At both ends of a servo motor's rotor the edge of a glass-fibre bandage, 0.3 mm thick, could fray and lift at 3000 rpm, so something has to cover and hold it. Measured outward from the end of the magnet core, the bandage drops from 98.6 mm diameter at 1 mm to 96 mm at 3.4 mm; the aluminium end plate beneath shows a bare land of 96.08 mm from 6 to 7.5 mm, where it ends, and its 89 mm rim bore must stay open for balancing cuts. The rotor slides through a 100 mm stator bore, the parts reach about 120 °C, and 8,000 are required each year.

A thin, round part with one close fit is quickest turned from tube and parted off. It is of 6061-T6, so it grows with the aluminium end plate and keeps its grip when hot.

The 96 mm bore presses on the land with 0.08 mm of interference. Hoop stress is at most 0.08 / 96 × 69,000 = 58 MPa, well within the alloy. The rest of the bore lies over the bandage's edge, with a lead-in so that it doesn't scrape the fibres.

The outside is 98.6 mm, flush with the bandage over the magnets, so the ring passes the stator bore with 0.7 mm all round. That leaves a 1.3 mm wall.

A lip 0.5 mm thick rests on the plate's end face and stops the ring at the right depth. Its opening is 90 mm, so the plate's rim bore stays free for balancing.

The model, in OpenSCAD:

```openscad
// Bandage ring.

$fn = 180;

ROTOR_D = 98;
BANDAGE_T = 0.3;
PLATE_L = 7.5;
PLATE_RIM_BORE = 89;
PLATE_RIM_D = 95.4;
BAND_RING_L = 4;
BAND_RING_LIP = 0.5;

BAND_SEAT_R = PLATE_RIM_D / 2 + BANDAGE_T;
BAND_RING_R = ROTOR_D / 2 + BANDAGE_T;
BAND_RING_FROM = PLATE_L - BAND_RING_L;
BAND_RING_TO = PLATE_L + BAND_RING_LIP;
BAND_RING_INSIDE = [
    [BAND_SEAT_R + 0.3, BAND_RING_FROM],
    [BAND_SEAT_R, BAND_RING_FROM + 0.5],
    [BAND_SEAT_R, PLATE_L],
    [PLATE_RIM_BORE / 2 + 0.5, PLATE_L],
    [PLATE_RIM_BORE / 2 + 0.5, BAND_RING_TO]
];

// Half a section, (radius, z), to be revolved about z.
module section(points) {
    polygon(points);
}

rotate_extrude()
    section(concat(BAND_RING_INSIDE, [
        [BAND_RING_R, BAND_RING_TO],
        [BAND_RING_R, BAND_RING_FROM]
    ]));
```
